- Purpose: guide the coil spring that presses a robot's drive wheel to the floor, and limit the wheel's travel.
- All heights are above the floor; the part stands upright.
- Deck: 5 mm plate from 317 to 322 mm with a 12.5 mm hole. The part hangs from it.
- Spring: 25 mm bore, from 110 to 260 mm. Its upper seat must be adjustable. A rubber stop tube, 21 mm outside, fits between spring and part.
- Suspension arm: its lug slides along the part through a slot 13 mm wide. The lug's underside moves between 61 and 118 mm.
- An 8 mm thick rubber ring catches the lug at the bottom.
- For shipping, a 6 mm pull pin must hold the lug at the top of its travel, with 115 N on it.
- Loads: 305 N upward at the upper seat, 70 N downward at the foot.
- 400 a year, indoors.

A plain 12 mm bar does all of this. It passes the 13 mm slot with 0.5 mm on each side and leaves the rubber tube a wall of about 4.5 mm. Strength does not decide: 305 N on the 84 mm² of an M12 thread is under 4 N/mm².

I use 303 stainless because it turns and threads freely and needs no coating, which the sliding lug would wear off. The top is threaded M12, so nuts can clamp the deck and others can set the spring's seat.

The rod runs from 53 to 332 mm. The lower end puts the 8 mm ring's top at 61 mm, where the lug stops. An M6 hole, 12 mm deep, takes the screw and washer that hold the ring up. The upper end leaves 10 mm above the deck for a thin nut.

The cross hole is 6.2 mm wide and centred at 115 mm, so a 6 mm pin's top lies at 118 mm, under the raised lug. Both ends have 1 mm chamfers.

The model, in CadQuery:

```python
"""Spring rod."""

import cadquery as cq

GLUE = 0.2
LEAD_IN = 0.5
ROD_D = 12
ROD_Z = (53, 332)
ROD_TAP = 12
LOCK_PIN_D = 6
LOCK_Z = 115

c, (low, high) = 2 * LEAD_IN, ROD_Z

rod = (
    cq.Workplane("XY", origin=(0, 0, low))
    .circle(ROD_D / 2)
    .extrude(high - low)
    .edges("%CIRCLE")
    .chamfer(c)
)
tap = cq.Workplane("XY", origin=(0, 0, low)).circle(6 / 2).extrude(ROD_TAP)
lock = (
    cq.Workplane("XZ", origin=(0, 0, LOCK_Z))
    .circle((LOCK_PIN_D + GLUE) / 2)
    .extrude(ROD_D, both=True)
)

result = rod.cut(tap).cut(lock)
```
